Opening a thigh cuff with one hand calls for a link between the cuff's strap and a fixed hook on the front plate. The hook is 23 mm wide and takes a bar 4 mm thick, with a mouth of 3.7 mm that the bar must snap through; behind the bar its post, 3 mm thick, needs room. The strap is 38 mm wide and 1.2 mm thick, a 2.2 mm pull cord has to be tied on between hook and strap, and the link carries 125 N at worst. It is worn against trousers in all weather; 20,000 a year.

A closed loop has no free end to bend open under 125 N, so I mould a flat frame, 26 mm along the strap, 47 across and 4 thick, in PA6-GF30.

The front bar is 4 mm square before rounding, which gives the 0.3 mm snap in the hook's mouth. It is straight for 23 mm, as wide as the hook, and then turns into the sides with a 12 mm outer radius. The opening behind it is 10.4 mm long, so the post stands free and the loop can be tipped on and off.

Next comes a 3.6 mm bar for the cord, then a 3.7 mm slot for the strap, which is sewn round the last bar. The cord, tied round its own bar, has to pass through this slot too: 2.2 and 1.2 make 3.4 mm, so a 2.5 mm slot, enough for the strap alone, would be 0.9 mm too narrow. The wider slot leaves 4.3 mm for the last bar instead of 5.5, so the pull-test must load that bar too, through the strap. Both openings are 39 mm wide, so 38 mm webbing lies flat. All edges are rounded to 1.7 mm to spare webbing and trousers. The front bar takes the load in bending on its 4 mm section, so it is to be pull-tested together with the last bar.

CAD program (CadQuery, mm):

```python
"""Clasp hook. A closed loop, x along the strap: its round bow goes under the plate's hook, the pull is tied on its middle bar, and the strap is sewn round the last."""

import cadquery as cq

CLASP_L = 26
CLASP_W = 47
CLASP_T = 4
CLASP_BOW = 12
CLASP_EYE_END, CLASP_SLOT = 1.4, (5, 8.7)  # from the clasp's middle; the slot takes the strap and the pull's cord


def outline(first, last, width, left, right):
    """A block from x first to last, with its own corner radius at each end."""
    return (
        cq.Workplane("XY", origin=((first + last) / 2, 0, 0))
        .box(last - first, width, CLASP_T)
        .edges("|Z and <X").fillet(left)
        .edges("|Z and >X").fillet(right)
    )


x = CLASP_L / 2
loop = outline(-x, x, CLASP_W, CLASP_BOW, 4)
for first, last, corner in ((CLASP_T - x, CLASP_EYE_END, CLASP_BOW - CLASP_T), (*CLASP_SLOT, 1)):
    loop = loop.cut(outline(first, last, CLASP_W - 2 * CLASP_T, corner, 1))
loop = loop.faces("|Z").edges().fillet(CLASP_T / 2 - 0.3)

result = loop
```
